A small plastic wheel, 30 mm across and 8 mm wide and bored to suit, limits how far a sliding head can lean, and this part carries it on the side of the head's steel sleeve. From the sleeve's outer surface, which is 48 mm in diameter with a 4 mm wall and a ball bearing directly inside, the track that the wheel meets reaches from 4 to 16 mm out, and a flat steel arm stands at 16 mm. The wheel must turn freely, stay on, and press on its track with up to 300 N, in a gym; 400 a year are required.

Between sleeve and arm there are only 16 mm, so the stud is 14 mm long and the wheel is kept by a circlip, which needs less length than a screw head.

It is turned from S235 bar in one set-up. A 10 mm spigot, 3 mm long, locates it in a hole in the sleeve; the 4 mm wall leaves 1 mm before the bearing. A flange of 16 mm, 3.5 mm thick, is welded all round and holds the wheel off the seam.

The journal is 12 mm. With the load at the wheel's middle, 4.2 mm from the flange, it bends with 300 × 4.2 / 170 = 7 MPa. A standard circlip groove, 11.5 mm across and 1.1 mm wide, starts 11.9 mm out, which gives the wheel 0.2 mm of play on each side. The journal is masked when the head is powder coated.

CAD program (FreeCAD, mm):

```python
"""Wheel stud. Its spigot stands in the sleeve's wall, and its flange is welded all round."""

import FreeCAD as App
import Part
from FreeCAD import Vector

WHEEL_W = 8
WHEEL_PLAY = 0.2
JOURNAL_D, SPIGOT_D, SPIGOT_L, FLANGE_D, FLANGE_T = 12, 10, 3, 16, 3.5  # the wheel's stud
WHEEL_GROOVE_D, WHEEL_GROOVE_W, WHEEL_STUD_L = 11.5, 1.1, 14  # DIN 471, 12 mm
WHEEL_CLIP_AT = FLANGE_T + WHEEL_W + 2 * WHEEL_PLAY


def ring(outer, bore, height, z=0):
    base = Vector(0, 0, z)
    return Part.makeCylinder(outer / 2, height, base).cut(
        Part.makeCylinder(bore / 2, height, base)
    )


spigot = Part.makeCylinder(SPIGOT_D / 2, SPIGOT_L, Vector(0, 0, -SPIGOT_L))
flange = Part.makeCylinder(FLANGE_D / 2, FLANGE_T)
journal = Part.makeCylinder(JOURNAL_D / 2, WHEEL_STUD_L)

result = (
    spigot.multiFuse([flange, journal])
    .removeSplitter()
    .cut(ring(FLANGE_D, WHEEL_GROOVE_D, WHEEL_GROOVE_W, WHEEL_CLIP_AT))
    .removeSplitter()
)
Part.show(result)
```
